The short-circuit magnet of a breaker pole needs a path for its flux outside the coil, from the foot of a fixed core to a plunger above it: about 5 µWb when it pulls in. Heights are from the underside of the core's 6.6 mm flange, and distances from the coil's axis. The core is fastened by a 3.2 mm spigot below its flange; the coil is 11.6 mm across and fills heights 0.3 to 14.4; above it a 6.6 mm plastic tube with the plunger inside continues upward. Case walls leave 13.2 mm of width, 7.2 mm in front of the axis and heights from -1.3 to 16.3, while behind the axis a copper contact begins 3.8 mm away at the bottom and a coil lead bends upward at the top, its inner side an arc of 1.8 mm radius about a point 3.8 mm away at height 16.2. Production is 1.5 million a year.

Flux has to leave the core's foot, pass the coil and come back to the plunger, which a single strip bent to a C does with no joint in its path. I stamp it from 1.2 mm DC01, a low-carbon steel that conducts flux well, and zinc plate it.

The strip is 13 mm wide, nearly all the room there is. Its weakest place is beside the tube's hole, where (13 - 6.7) x 1.2 = 7.6 mm² is left. There 5 µWb gives 0.66 T, far from saturation.

The legs are 14.9 mm apart inside, which clears the coil, and the back passes 0.1 mm in front of it. The lower hole is 3.3 mm, for the core's spigot. The upper one is 6.7 mm, only just over the tube, because any more would widen the gap that the flux must cross to the plunger.

The C is open toward the rail, where the coil's ends leave. The lower leg stops 3.2 mm behind the axis, 0.6 mm short of the copper contact. The upper one stops at 4.6 mm, which leaves 0.27 mm to the bend of the coil's lead and 1.25 mm of steel behind the tube's hole. At 5 mm its lower edge would be only 0.03 mm from the lead, and the tolerances of two bent parts would use that up.

The model, in FreeCAD:

```python
"""Yoke."""

import FreeCAD as App
import Part
from FreeCAD import Vector

BEND_R = 1
YOKE_T = 1.2
YOKE_H = 14.9
STRIP_W = 13
TUBE_D = 6.6
SPIGOT_D = 3.2
YOKE = [(3.2, -YOKE_T / 2), (-6.5, -YOKE_T / 2), (-6.5, YOKE_H + YOKE_T / 2), (4.6, YOKE_H + YOKE_T / 2)]  # the upper leg clears the lead's bend


def bend(shape, x, radius):
    """Round the edges across the strip at x."""
    edges = [e for e in shape.Edges
             if abs(e.CenterOfMass.x - x) < 1e-4 and abs(e.CenterOfMass.z) < 1e-4]
    return shape.makeFillet(radius, edges)


def strip(line, thickness, width):
    """A strip bent along a middle line."""
    (low_end, low), (back, _), (_, high), (high_end, _) = line
    t = thickness / 2
    points = [
        (low_end, low - t),
        (back - t, low - t),
        (back - t, high + t),
        (high_end, high + t),
        (high_end, high - t),
        (back + t, high - t),
        (back + t, low + t),
        (low_end, low + t),
    ]
    points = [Vector(x, y, -width / 2) for x, y in points]
    profile = Part.Face(Part.makePolygon(points + points[:1]))
    shape = profile.extrude(Vector(0, 0, width))
    shape = bend(shape, back - t, BEND_R + thickness)
    return bend(shape, back + t, BEND_R)


part = strip(YOKE, YOKE_T, STRIP_W)
for y, d in ((0, SPIGOT_D), (YOKE_H, TUBE_D)):
    hole = Part.makeCylinder(d / 2 + 0.05, 2 * YOKE_T, Vector(0, y - YOKE_T, 0), Vector(0, 1, 0))
    part = part.cut(hole)

result = part
Part.show(result)
```
